The rear track wheel of a small robot overhangs its gear case on a stub axle. Positions are along the axle, outward from the motor's mounting face.

- The gear case has a 3.06 mm bore from -7 to 5.25.
- The wheel's hub runs from 5.4 to 25.4. Its bore is 3.12 mm from 13 to 18, and widens to 3.28 mm at both ends.
- Standard E-clips, DIN 6799 size 2.3 and 0.6 mm thick, hold the stack at both ends. A little end play must remain.
- When a child leans on the robot and shoves it, the wheel bears 25 N upward and 39 N along the floor, centred at 20.5. The teeth of its gear bear another 53 N upward at 7.4.
- The wheel turns at up to 85 rpm. Floors are damp-mopped, so rust isn't acceptable.
- Two per robot, 20,000 a year.

Bending decides the diameter. At the case's face the upward loads make 25 × 15.25 + 53 × 2.15 = 495 N·mm and the one along the floor 39 × 15.25 = 595 N·mm, together 774 N·mm. A 3 mm bar has 2.65 mm³ and sees 292 MPa, which calls for cold-drawn bar. A 2 mm bar would see 985 MPa and bend.

303 resists damp floors and cuts cleanly. I start from ground bar, so the running surface needs no further work. Each piece is cut to 36.5 mm and turned only at its ends.

The two grooves are 2.3 mm in diameter and 0.65 mm wide for the 0.6 mm clips. Their inner faces stand 32.7 mm apart over 32.25 mm of case and hub, which leaves about 0.5 mm of play. Both grooves lie beyond the hub and the case, away from the highest bending. Chamfers of 0.3 mm lead the axle into the bores. Both ends are alike, so it can't be fitted the wrong way round.

The part in FreeCAD (millimetres):

```python
"""Axle. Its middle is the origin, 9.25 out from the motor's mounting face; AXLE_END and CLIP_Z count from that face."""

import FreeCAD as App
import Part
from FreeCAD import Vector

AXLE_D = 3
AXLE_LONG = 36.5
AXLE_END = 27.5
AXLE_CHAMFER = 0.3
CLIP_Z, CLIP_GROOVE, CLIP_T, CLIP_PLAY = 25.6, 2.3, 0.6, 0.05  # DIN 6799 2.3

groove = AXLE_LONG / 2 - AXLE_END + CLIP_Z
axle = Part.makeCylinder(AXLE_D / 2, AXLE_LONG, Vector(0, 0, -AXLE_LONG / 2))
axle = axle.makeChamfer(AXLE_CHAMFER, [e for e in axle.Edges if isinstance(e.Curve, Part.Circle)])
for z in (groove, -groove - CLIP_T - CLIP_PLAY):
    ring = Part.makeCylinder(AXLE_D, CLIP_T + CLIP_PLAY, Vector(0, 0, z))
    ring = ring.cut(Part.makeCylinder(CLIP_GROOVE / 2, CLIP_T + CLIP_PLAY, Vector(0, 0, z)))
    axle = axle.cut(ring)

result = axle
Part.show(result)
```
